Wash water at 200 bar comes up through the floor of a drone's spray unit and must turn level into a shut-off valve. This part makes the turn and holds the valve. The datum is the inlet's axis at the floor's top face.

- Inlet: a swivel with a G1/4 stud, 10 mm of it above the floor, through a 26 mm hole. Its bonded seal, 20.6 mm across, needs a flat face level with the floor's top.
- Outlet: the valve's G1/4 stud, 12 mm long, level, on an axis 27 mm above the floor; its sealing face is 17 mm from the datum.
- Floor: 3 mm sheet with four 4.5 mm holes at (±13, ±13) mm.
- The water path must be at least 5 mm across.
- Detergent inside and out.
- 120 a year.

Two threaded ports at right angles and a flat sealing face make this a plain milled block: 34 × 34 mm and 38 mm high, in 6061-T6, anodised.

One G1/4 port enters from below and one from the side, each threaded for 14 mm so that neither stud bottoms. A 6 mm bore joins them. The side port's height keeps the two tap drills about 3 mm apart.

The thinnest outer wall round the water is the 4.4 mm above the side port. That is thick for a bore of 6.6 mm radius, so the thick-wall formula applies, with the 11 mm from the port's axis to the top as outer radius. At 20 MPa the bore sees about 20 × (11² + 6.6²)/(11² − 6.6²) = 42 MPa, against a yield of 240.

Pressure pushes each stud out with some 2.7 kN, but the studs screw straight into the block. Its four M4 threads, 11 mm deep in the underside, only fix it to the floor. They end well below the side port.

The model, in CadQuery:

```python
"""Manifold."""

import cadquery as cq

CORNERS = [(1, 1), (1, -1), (-1, 1), (-1, -1)]
FLOOR_Z = 196
FLOOR_T = 3
MANIFOLD_W, MANIFOLD_H, MANIFOLD_SCREW, WATER_Z, WATER_BORE = 34, 38, 13, 226, 6
G14, G14_PITCH, G14_L = 13.16, 1.337, 12  # ISO 228 G1/4, stud to ISO 1179
PITCH = {4: 0.7, G14: G14_PITCH}


def tapped(mouths, d, length):
    """The tap drill's holes and the threads, from their mouths along the workplane's normal."""
    core = round((d - PITCH[d]) * 10 + 0.01) / 10
    depth = round(length + 3 * PITCH[d], 1)
    drilled = mouths.circle(core / 2).extrude(depth)
    threads = mouths.circle(d / 2).extrude(length)
    return drilled.union(threads)


FLOOR_TOP = FLOOR_Z + FLOOR_T
MANIFOLD_SCREWS = [(i * MANIFOLD_SCREW, j * MANIFOLD_SCREW) for i, j in CORNERS]
PORT_Z = WATER_Z - FLOOR_TOP

bottom = cq.Workplane("XY")
back = cq.Workplane("XZ", origin=(0, MANIFOLD_W / 2, PORT_Z))

manifold = (
    cq.Workplane("XY")
    .box(MANIFOLD_W, MANIFOLD_W, MANIFOLD_H, centered=(True, True, False))
    .edges("|Z")
    .fillet(4)
    .cut(cq.Workplane("XY").circle(WATER_BORE / 2).extrude(PORT_Z + 4))
    .cut(tapped(bottom, G14, G14_L + 2))
    .cut(tapped(back, G14, G14_L + 2))
    .cut(tapped(bottom.pushPoints(MANIFOLD_SCREWS), 4, 11))
)

result = manifold
```
